A mobile robot's control electronics slide out 300 mm at the front on this tray, which carries a computer (130 x 180 mm, 1.5 kg), a safety controller (96 x 136 mm, 0.65 kg), a router (110 x 74 mm, 0.22 kg) and a circuit board (100 x 70 mm). Each box has two M4 threads in its base, 12 mm in from the edges at its front left and rear right corners as seen from the front; the board has a hole for an M3 screw 5 mm in from the edges at each corner. Taking its front, underside and middle as datums, the rails' inner faces stand 382 mm apart, with M4 threads 134 mm up, 62 and 182 mm back; an upright sealing plate and a hatch hang on its front by M4 screws at ±178 mm, 18 and 108 mm up, and must stay square to the rails. It passes an opening 388 mm wide, from 6 mm below to 152 mm above its underside, into a dry bay 280 mm deep; 500 are needed a year.

Light boxes and a long reach ask for a light, square tray, so I fold it from one 2 mm sheet of 5052 aluminium. This alloy takes the 2 mm inner bends. At 500 a year, laser and press brake need no special tool.

The side walls are 146 mm high, 12 mm above the rail screws, and leave 6 mm under the opening's head. At the front each wall turns inward in a 23 mm flange, which takes the plate and hatch. Their weight then goes straight into the walls and rails, and doesn't bend the floor. The flange holes are 5 mm for M4 screws, so the plate can be set.

A 44 mm back and a 14 mm front lip stiffen the floor. The tray is 210 mm deep, which leaves about 70 mm behind it for cable loops.

Each box is held by two screws at opposite corners. For the board, the floor has four 4.2 mm holes for pressed M3 standoffs.

CAD program (build123d, mm):

```python
"""Front drawer."""

import math
from functools import cache
from build123d import *

TUB_X = 556
TUB_Y = 215
DRAWER_T = 2
DRAWER_Z = 52
DRAWER_L = 210
BAY_GASKET_GAP = 4
DRAWER_FRONT = TUB_X + BAY_GASKET_GAP
DRAWER_SCREW_Y = 178
DRAWER_SCREW_ZS = (70, 160)
RAIL_T = 24
RAIL_Z = 186
RAIL_X = 448
SLIDER_SCREWS = (-70, 50)
DRAWER_W = 2 * (TUB_Y - RAIL_T)
BOARD_HOLE_IN = 5
LIGHT_BOARD_SIZE, LIGHT_BOARD_AT = (100, 70), (127, 86)
COMPUTER_SIZE, COMPUTER_AT = (130, 180, 56), (-117, 110)
ROUTER_SIZE, ROUTER_AT = (110, 74, 32), (127, 164)
SAFETY_SIZE, SAFETY_AT = (96, 136, 90), (4, 132)
UNIT_SCREW_IN = 12
CLEAR = {3: 3.4, 4: 4.5, 5: 5.5, 8: 9, 10: 11}
STANDOFF_HOLE = 4.2
SIDES = (-1, 1)
QUADRANTS = [(-1, -1), (-1, 1), (1, -1), (1, 1)]  # front left, rear left, front right, rear right, as seen from the front
UP = (Align.CENTER, Align.CENTER, Align.MIN)


def four(x, y):
    return [(e * x, s * y) for e, s in QUADRANTS]


def outline(*points):
    """A face through the points (x, y); a point (x, y, r) is rounded."""
    with BuildSketch() as sketch:
        Polygon(*[p[:2] for p in points], align=None)
        for x, y, radius in (p for p in points if len(p) == 3):
            fillet(sketch.vertices().sort_by_distance((x, y, 0))[0], radius)
    face = sketch.face()
    return face if face.normal_at().Z > 0 else -face


def holes(points, diameter, start=-400, end=400):
    """Holes along z in the part that is being built."""
    with Locations(*[(x, y, min(start, end)) for x, y in points]):
        Cylinder(diameter / 2, abs(end - start), align=UP, mode=Mode.SUBTRACT)


def flange(a, b, leg, t, angle=90, radius=None):
    """Bend and straight leg on the edge a to b of a sheet that lies from z = 0 to t, on the left of that edge."""
    r, along = radius or t, Vector(*b) - Vector(*a)
    plane = Plane(Vector(*a), x_dir=(along.Y, -along.X, 0), z_dir=-along)
    on = lambda rho, turn: Vector(rho * math.sin(math.radians(turn)), r + t - rho * math.cos(math.radians(turn)))
    reach = Vector(math.cos(math.radians(angle)), math.sin(math.radians(angle))) * leg
    with BuildSketch() as section:
        with BuildLine():
            ThreePointArc(on(r + t, 0), on(r + t, angle / 2), on(r + t, angle))
            Polyline(on(r + t, angle), on(r + t, angle) + reach, on(r, angle) + reach, on(r, angle))
            ThreePointArc(on(r, angle), on(r, angle / 2), on(r, 0))
            Line(on(r, 0), on(r + t, 0))
        make_face()
    return Solid.extrude(plane * section.face(), along)


def cross_holes(plane, points, diameter, reach=20):
    """Holes square to a plane, in the part that is being built."""
    with Locations(*[plane.location * Pos(x, y) for x, y in points]):
        Cylinder(diameter / 2, 2 * reach, mode=Mode.SUBTRACT)


HATCH_POSTS = [(s * DRAWER_SCREW_Y, z) for s in SIDES for z in DRAWER_SCREW_ZS]


def unit_holes(size):
    """The four screws of a bought box, from its middle."""
    return four(size[0] / 2 - UNIT_SCREW_IN, size[1] / 2 - UNIT_SCREW_IN)


def board_holes(size):
    """In the corners, and on a large board in the middle of each edge as well."""
    x, y = size[0] / 2 - BOARD_HOLE_IN, size[1] / 2 - BOARD_HOLE_IN
    return four(x, y) + ([p for s in SIDES for p in ((s * x, 0), (0, s * y))] if size[0] > 120 else [])


def shifted(points, by):
    return [(x + by[0], y + by[1]) for x, y in points]


FRONT_UNITS = [(COMPUTER_SIZE, COMPUTER_AT), (ROUTER_SIZE, ROUTER_AT), (SAFETY_SIZE, SAFETY_AT)]
RAIL_BACK = DRAWER_FRONT - RAIL_X


def unit_screws(size):
    """A box in a drawer is held at two opposite corners."""
    return unit_holes(size)[::3]


def drawer(units, board_size, board_at):
    """The plate and the hatch are screwed to two flanges of its side walls, so that the rails hold the plate upright against its gasket."""
    t, x = DRAWER_T, DRAWER_W / 2 - 2 * DRAWER_T
    side, tab = RAIL_Z + 12 - DRAWER_Z - 2 * t, DRAWER_SCREW_ZS[1] + 12 - DRAWER_Z
    start, end, inside = 2 * t, DRAWER_L - 4 * t, DRAWER_SCREW_Y - 10
    half = [(x, start), (x, end), (x - 2 * t, end), (x - 2 * t, DRAWER_L - 2 * t)]
    front = Plane((DRAWER_W / 2, 0, 0), x_dir=(0, 0, 1), z_dir=(-1, 0, 0)) * flange((4 * t, start), (tab, start), x - inside, t)
    with BuildPart() as tray:
        extrude(outline(*half, *[(-u, v) for u, v in reversed(half)]), t)
        add([flange((x, start), (x, end), side, t), flange((-x, end), (-x, start), side, t), front, front.mirror(Plane.YZ)])
        add([flange((x - 2 * t, DRAWER_L - 2 * t), (2 * t - x, DRAWER_L - 2 * t), 40, t), flange((2 * t - inside, start), (inside - 2 * t, start), 10, t)])
        cross_holes(Plane.XZ, [(u, z - DRAWER_Z) for u, z in HATCH_POSTS], CLEAR[4] + 0.5, 2 * t)
        cross_holes(Plane.YZ, [(RAIL_BACK - y, RAIL_Z - DRAWER_Z) for y in SLIDER_SCREWS], CLEAR[4], DRAWER_W)
        holes([p for size, place in units for p in shifted(unit_screws(size), place)], CLEAR[4])
        holes(shifted(board_holes(board_size), board_at), STANDOFF_HOLE)
    return tray.part


@cache
def make_front_drawer():
    return drawer(FRONT_UNITS, LIGHT_BOARD_SIZE, LIGHT_BOARD_AT)


result = make_front_drawer()
```
